- Fixes the wrist's pitch gearmotor inside a rover's forearm tube.
- Tube: 40 outside, 37 bore.
- Motor, on the tube's axis: 36 across, with a 20 mm pilot 2 high. Four M3 threads, 7.5 deep, lie on a 29 circle at 45°.
- The motor's 8 mm shaft runs forward through the mount.
- A spacer ring, 27.9 outside and 20 bore, bears flat on the mount's front face.
- Torque to hold: 9 N m peak, either way.
- The motor must come out again for repair, with the tube left whole.
- Make one per rover, one a year.

Everything here is round and concentric, so the mount is a turned 6061 ring. It is 36.8 mm outside, for a sliding fit in the tube, with a 20 mm bore that centres the motor's pilot.

Four M3 screws go through to the motor. Their heads are countersunk because the spacer ring, 27.9 mm across, covers part of them on the 29 mm circle. Four M4 threads run in radially, turned 45° from the motor's screws so that the holes miss each other. Screws through the tube wall hold the ring there and come out from outside.

At 9 N m each of them carries 9 / (4 × 0.0185) = 122 N. A thickness of 9 mm leaves 2.5 mm of metal on both sides of an M4 thread.

The part in CadQuery (millimetres):

```python
"""Pitch mount. The origin is on the wrist's pitch axis, and z runs forward along the tube: the motor's face is at z = -65, the mount's front face at z = -56."""

import cadquery as cq

CLEAR = {2: 2.4, 2.5: 2.9, 3: 3.4, 4: 4.5, 5: 5.5, 6: 6.6}  # ISO 273
SUNK = 2.24  # ISO 10642 head, in diameters
LEAD = 0.5
PITCH_MOTOR_PILOT, PITCH_MOTOR_SCREW, PITCH_MOTOR_CIRCLE = 20, 3, 29
PLUG_PLAY = 0.2
FORE_D = 40
FORE_WALL = 1.5
WRIST_NECK = 32
WRIST_SPIGOT = 24
PITCH_MOUNT_T = 9
MOUNT_SCREW = 4

FORE_BORE = FORE_D - 2 * FORE_WALL
PITCH_FACE = -WRIST_NECK - WRIST_SPIGOT - PITCH_MOUNT_T  # from the pitch axis


def make_pitch_mount():
    mount = (
        cq.Workplane("XY", origin=(0, 0, PITCH_FACE))
        .circle((FORE_BORE - PLUG_PLAY) / 2)
        .circle(PITCH_MOTOR_PILOT / 2)
        .extrude(PITCH_MOUNT_T)
    )
    mount = mount.faces("<Z").edges(cq.selectors.RadiusNthSelector(0)).chamfer(0.3)
    mount = mount.faces("<Z").edges(cq.selectors.RadiusNthSelector(-1)).chamfer(LEAD)

    # Countersunk motor screws
    mount = (
        mount.faces(">Z")
        .workplane(origin=(0, 0, 0))
        .polarArray(PITCH_MOTOR_CIRCLE / 2, 45, 360, 4)
        .cskHole(CLEAR[PITCH_MOTOR_SCREW], round(SUNK * PITCH_MOTOR_SCREW + 0.1, 1), 90)
    )

    # Radial mount screws, threaded through the wall
    for plane in ("YZ", "XZ"):
        mount = mount.cut(
            cq.Workplane(plane, origin=(0, 0, PITCH_FACE + PITCH_MOUNT_T / 2))
            .circle(MOUNT_SCREW / 2)
            .extrude(FORE_D / 2, both=True)
        )
    return mount


result = make_pitch_mount()
```
